- Final gear and output shaft of a steering servo, turning ±90°.
- Datum: gear deck z = 0, own axis; neutral along +x.
- Driver at x −11.0: module 0.6, 10 teeth, 25°, shift +0.35, z 3.2 to 7.9, ratio 2.6:1, backlash 0.06. Its wheel, radius 7.3, lies above z 7.9.
- Bronze bush 5 × 7 × 4, z 1.6 to 5.6, goes in this part and runs on a fixed journal.
- Bearing 6 × 10 × 2.5 from z 11.4; cover hole 6.3 up to z 15.0.
- Sensor shaft: 3 mm, flats 2 mm apart, z 5.3 to 9.3; no play in rotation.
- Horn: standard 25-tooth spline, 5.9 mm, z 15.3 to 19.5, 3 mm screw.
- Fixed stops: radius 5.3 to 9, above z 7.9, 1.2 mm beyond the radial lines at ±95°.
- Cover inside: 17.4 wide.
- Loads: 0.49 N·m; 24.5 N sideways at z 19.5.
- Damp, 60 °C; 60,000 a year.

Wheel, shaft, spline, stop lug and sensor socket all turn together, so one moulding in PA6-GF30 replaces a pressed assembly. The weakest shaft section is the spline's 5.3 mm root round the screw hole: 0.49 N·m gives about 17 MPa of shear.

The 26-tooth wheel is 4.3 mm thick, cored from below to leave 2 mm and a rim of about 1.35 mm. Its hub holds the bush with 0.04 mm of press.

Above the wheel the shaft is 6.9 mm across. The driver's wheel passes 3.7 mm from the axis, so little more would fit. This shoulder carries the bearing, on a 6.01 mm seat.

The lug is 2.4 mm wide and reaches a radius of 7 mm, so it meets the stops at ±95°. Four lands pinch the sensor's flats by 0.025 mm a side, with room left along the flats. The screw hole, 2.4 mm wide and 8.5 mm deep, ends 1.3 mm above that socket.

CAD program (build123d, mm):

```python
"""Output gear."""

import math
from build123d import *

DRAFT = 0.6
PLAY = 0.05
LEAD_IN = 0.3
TIP_BEVEL = 0.2
INSIDE_R = 0.4
GAP = 0.2
PRESS = 0.01
STAGE_4 = (0.6, 10, 26, 0.35, 0, 25, 0.06)  # its backlash leaves room for two nylon gears to swell
WHEEL_4 = (3.2, 7.5)
RECESS_4 = (9.0, 11.4)
RECESS_4_DEPTH = 2.3
BUSH_BORE, BUSH_D, BUSH_L, BUSH_Z, BUSH_PRESS = 5, 7, 4, 1.6, 0.04
JOURNAL_TOP = BUSH_Z + BUSH_L
SHOULDER_D = 6.9
LUG_W, LUG_R, LUG_TOP = 2.4, 7.0, 10.9
BEARING_BORE = 6
BEARING_W = 2.5
BEARING_Z = 11.4
SPLINE_TEETH, SPLINE_D, SPLINE_ROOT_D = 25, 5.9, 5.3
SPLINE_Z, SPLINE_TOP, SPLINE_BEVEL = 15.3, 19.5, 0.2
HORN_HOLE_D = 2.4
HORN_HOLE_DEPTH = 8.5
POT_SHAFT_D, POT_FLATS, POT_SHAFT_TOP, LAND_W, LAND_PRESS = 3, 2, 9.3, 0.5, 0.025
UP = (0, 0, 1)
ON_BASE = (Align.CENTER, Align.CENTER, Align.MIN)
FROM_TOP = (Align.CENTER, Align.CENTER, Align.MAX)


def level(z):
    return Plane.XY.offset(z)


def lean(height):
    """How far a drafted wall leans over this height."""
    return height * math.tan(math.radians(DRAFT))


def edges_at(builder, z):
    """The edges that lie flat at height z."""
    return builder.edges().filter_by(Plane.XY).filter_by_position(Axis.Z, z - 0.01, z + 0.01)


def toothed(module, teeth, shift, pressure_angle, backlash, addendum, phase, z):
    """An involute spur gear's outline at height z, with a tooth's middle at the angle phase."""
    alpha = math.radians(pressure_angle)
    pitch_r = module * teeth / 2
    base_r, tip_r, root_r = pitch_r * math.cos(alpha), pitch_r + module * (addendum + shift), pitch_r - module * (1.25 - shift)
    foot_r = root_r + module / 3  # where the round root meets the flank
    start_r = max(base_r, foot_r)
    half_at_base = (math.pi / 2 + 2 * shift * math.tan(alpha) - backlash / (2 * module)) / teeth + math.tan(alpha) - alpha

    def half(r):
        roll = math.acos(min(base_r / r, 1))
        return math.degrees(half_at_base - math.tan(roll) + roll)

    def at(r, angle):
        return Vector(r, 0, z).rotate(Axis.Z, angle)

    radii, step, edges = [start_r + (tip_r - start_r) * f for f in (0, 0.1, 0.3, 0.6, 1)], 360 / teeth, []
    for middle in (phase + k * step for k in range(teeth)):
        foot, tip = half(start_r), half(tip_r)
        edges += [Edge.make_spline([at(r, middle + side * half(r)) for r in radii]) for side in (-1, 1)]
        edges.append(Edge.make_three_point_arc(*(at(tip_r, middle + a) for a in (-tip, 0, tip))))
        edges.append(Edge.make_three_point_arc(at(foot_r, middle + foot), at(root_r, middle + step / 2), at(foot_r, middle + step - foot)))
        if foot_r < start_r:
            edges += [Edge.make_line(at(foot_r, middle + a), at(start_r, middle + a)) for a in (-foot, foot)]
    return Face(Wire(edges))


def wheel(stage, z, facing=180):
    """A stage's wheel, with a gap toward its pinion."""
    module, _, teeth, _, shift, pressure_angle, backlash = stage
    return toothed(module, teeth, shift, pressure_angle, backlash, 1, facing + 180 / teeth, z)


def flatted(z, play=0.0):
    """The potentiometer's shaft with its two flats."""
    with BuildSketch(level(z)) as sketch:
        Circle((POT_SHAFT_D + play) / 2)
        Rectangle(POT_FLATS + play, 2 * POT_SHAFT_D, mode=Mode.INTERSECT)
    return sketch.sketch


def round_seat(d, depth, lead_in=LEAD_IN):
    """A plain bore that bears all round, open below at z = 0."""
    with BuildPart() as seat:
        Cylinder(d / 2, depth, align=ON_BASE)
        Cone(d / 2 + lead_in, d / 2, lead_in, align=ON_BASE)
    return seat.part


bottom, top = WHEEL_4
hub_z, seat_top = BUSH_Z + GAP, BEARING_Z + BEARING_W
with BuildPart() as gear:
    # Wheel, cored from below round its hub, with the stop lug on top
    extrude(wheel(STAGE_4, bottom), top - bottom, dir=UP)
    with BuildSketch(level(bottom)):
        Circle(RECESS_4[1] / 2)
        Circle(RECESS_4[0] / 2, mode=Mode.SUBTRACT)
    extrude(amount=RECESS_4_DEPTH, taper=2 * DRAFT, mode=Mode.SUBTRACT)
    fillet(edges_at(gear, bottom + RECESS_4_DEPTH), INSIDE_R)
    with Locations((0, 0, hub_z)):
        Cone(RECESS_4[0] / 2 - 2 * lean(bottom - hub_z), RECESS_4[0] / 2, bottom - hub_z, align=ON_BASE)
    with BuildSketch(level(top)):
        Rectangle(LUG_R, LUG_W, align=(Align.MIN, Align.CENTER))
    extrude(amount=LUG_TOP - top, taper=DRAFT)
    # Shoulder, and the bearing's seat with its lead-in
    with Locations((0, 0, top)):
        Cone(SHOULDER_D / 2 + lean(BEARING_Z - top), SHOULDER_D / 2, BEARING_Z - top, align=ON_BASE)
    with Locations((0, 0, BEARING_Z)):
        Cylinder((BEARING_BORE + PRESS) / 2, BEARING_W, align=ON_BASE)
    with Locations((0, 0, seat_top)):
        Cone((BEARING_BORE + PRESS) / 2, (SPLINE_D + PLAY) / 2, SPLINE_Z - seat_top, align=ON_BASE)
    # Spline, with a lead-in for the horn
    with BuildSketch(level(SPLINE_Z)):
        step = 360 / SPLINE_TEETH
        corners = ((SPLINE_ROOT_D, -0.42), (SPLINE_D, -0.1), (SPLINE_D, 0.1), (SPLINE_ROOT_D, 0.42))
        Polygon(*(Vector(d / 2, 0).rotate(Axis.Z, (k + part) * step) for k in range(SPLINE_TEETH) for d, part in corners), align=None)
    extrude(amount=SPLINE_TOP - SPLINE_Z, taper=DRAFT)
    with BuildSketch(Plane.XZ):
        edge = SPLINE_D / 2 - SPLINE_BEVEL
        Polygon((edge, SPLINE_TOP), (edge + 1, SPLINE_TOP - 1), (edge + 1, SPLINE_TOP), align=None)
    revolve(axis=Axis.Z, mode=Mode.SUBTRACT)
    with Locations((0, 0, SPLINE_TOP)):
        Cone(HORN_HOLE_D / 2 - lean(HORN_HOLE_DEPTH), HORN_HOLE_D / 2, HORN_HOLE_DEPTH, align=FROM_TOP, mode=Mode.SUBTRACT)
    # Socket whose four lands grip the potentiometer's flats without play, and leave it room along them
    with BuildSketch(level(JOURNAL_TOP)):
        add(flatted(0, GAP))
        with GridLocations(POT_FLATS + LAND_W - 2 * LAND_PRESS, POT_SHAFT_D / 2, 2, 2):
            Rectangle(LAND_W, LAND_W, mode=Mode.SUBTRACT)
    extrude(amount=POT_SHAFT_TOP + 2 * GAP - JOURNAL_TOP, mode=Mode.SUBTRACT)
    extrude(flatted(JOURNAL_TOP + GAP, 2 * LEAD_IN), 2 * LEAD_IN, taper=35, mode=Mode.SUBTRACT)
    # The bush's seat, and the relief over the journal's end
    with Locations((0, 0, hub_z)):
        add(round_seat(BUSH_D - BUSH_PRESS, BUSH_Z + BUSH_L - hub_z, TIP_BEVEL), mode=Mode.SUBTRACT)
        Cylinder(BUSH_BORE / 2 + LEAD_IN, JOURNAL_TOP + GAP - hub_z, align=ON_BASE, mode=Mode.SUBTRACT)

result = gear.part
```
